Four motor leads leave a resin-moulded stator through this upright outlet. It is put in place before moulding, and resin then fills its lower part.

Datum: foot plane, 19.3 above the motor axis, at the outlet's centre; x rearward, z up.

- The core's flat top lies at z = -0.9, forward of x = -2.1. The outlet stands on it during moulding.
- The stator's rear face is at x = 5.5; the outlet ends flush with it.
- A circuit-board tab, 15.2 wide, rises inside to z = 4.1 at x = 2.2 to 3.0.
- Leads: four of Ø2.3 in a row across the motor, 3.8 apart.
- A rubber bush, 7.8 × 16.4 and 7 high, seats at z = 9.1. Its front has three barbs, 2.5 wide, 5.8 apart, catching upward at z = 11.9. It must hold against the resin.
- Top no higher than z = 20.7.
- 60,000 a year, IP55.

The part needs thin walls, a shaped cavity and stiffness in a hot mould, so it is injection-moulded in glass-filled PBT.

A drafted pad, 11 × 23.6 mm and 2.9 mm high, becomes part of the stator's top. Above it a 10 × 18.6 mm tower rises to 16.4 mm. At the front a toe 18 mm wide and 0.9 mm deep stands on the core and sets the height.

The lower well is 7.2 × 15.8 mm, enough for the board's tab and the row of leads. Above 9.1 mm it widens to the bush's 7.8 × 16.4 mm, and the 0.3 mm ledge stops the bush. The tower's wall at the mouth is 1.0 mm.

Three windows, 2.7 × 1.2 mm, pierce the front wall with their upper edges at 11.9 mm, where the barbs catch. They all face one way, so a single slide forms them. The bush ends 0.3 mm below the rim.

The barbs hold the bush only until the resin comes. About 93 mm² of it lies open to the resin between the leads, so each 1 MPa lifts it with 93 N. The three barbs, 0.6 mm deep, bear on 4.5 mm² in all and at the front only; that is 21 MPa, too much for rubber. So the mould takes this load: the stator frame's designer is asked for a split insert in it, 7.6 × 16.2 mm with corners of 0.5 mm radius. It is closed round the leads, then pushed 0.3 mm into the mouth, down to the bush. There it bears on about 105 mm², so each 1 MPa of the resin puts only 0.9 MPa on the rubber. The mouth is drawn to suit, with 0.1 mm to spare all round the insert.

The part in build123d (millimetres):

```python
"""Power outlet."""

from build123d import *

DRAFT = 0.5  # mouldings
CORE_FLATS = 36.8
OUTLET_FOOT = 19.3  # over the axis
TOE_W, TOE_H = 18, OUTLET_FOOT - CORE_FLATS / 2
PAD_LEN, PAD_W, PAD_H, PAD_DRAFT, PAD_CORNER = 11, 23.6, 2.9, 3, 0.6
OUTLET_LEN, OUTLET_W, OUTLET_H, OUTLET_CORNER = 10, 18.6, 16.4, 0.8
OUTLET_EDGE = 0.4
WELL_LEN, WELL_W = 7.2, 15.8
POWER_BUSH_LEN, POWER_BUSH_W, POWER_BUSH_H, POWER_BUSH_SUNK = 7.8, 16.4, 7, 0.3
WINDOW_W, WINDOW_H, WINDOW_PITCH, WINDOW_SILL = 2.7, 1.2, 5.8, 10.7
OUTLET_LEDGE = OUTLET_H - POWER_BUSH_H - POWER_BUSH_SUNK


def outlet_pad():
    with BuildPart() as pad:
        with BuildSketch():
            RectangleRounded(PAD_LEN, PAD_W, PAD_CORNER)
        extrude(amount=PAD_H, taper=PAD_DRAFT)
        fillet(pad.edges().group_by(Axis.Z)[-1], OUTLET_EDGE / 2)
    return pad.part


with BuildPart() as outlet:
    add(outlet_pad())
    with BuildSketch(Plane.XY.offset(PAD_H)):
        RectangleRounded(OUTLET_LEN, OUTLET_W, OUTLET_CORNER)
    extrude(amount=OUTLET_H - PAD_H, taper=DRAFT)
    fillet(outlet.edges().group_by(Axis.Z)[-1], OUTLET_EDGE)
    # the toe that stands on the core while the resin is moulded
    with BuildSketch():
        with Locations((-PAD_LEN / 2, 0)):
            Rectangle((PAD_LEN - WELL_LEN) / 2, TOE_W, align=(Align.MIN, Align.CENTER))
    extrude(amount=-TOE_H)
    # the well over the connection board's tab
    with BuildSketch():
        RectangleRounded(WELL_LEN, WELL_W, PAD_CORNER / 2)
    extrude(amount=OUTLET_LEDGE, taper=DRAFT, mode=Mode.SUBTRACT)
    # the seat of the bush, and the windows that its barbs catch in; over the bush its mouth takes the mould's insert
    with BuildSketch(Plane.XY.offset(OUTLET_H)):
        RectangleRounded(POWER_BUSH_LEN, POWER_BUSH_W, PAD_CORNER)
    extrude(amount=OUTLET_LEDGE - OUTLET_H, taper=DRAFT, mode=Mode.SUBTRACT)
    with BuildSketch(Plane.YZ):
        with Locations((0, WINDOW_SILL + WINDOW_H / 2)):
            with GridLocations(WINDOW_PITCH, 0, 3, 1):
                Rectangle(WINDOW_W, WINDOW_H)
    extrude(amount=-OUTLET_LEN, mode=Mode.SUBTRACT)

result = outlet.part
```
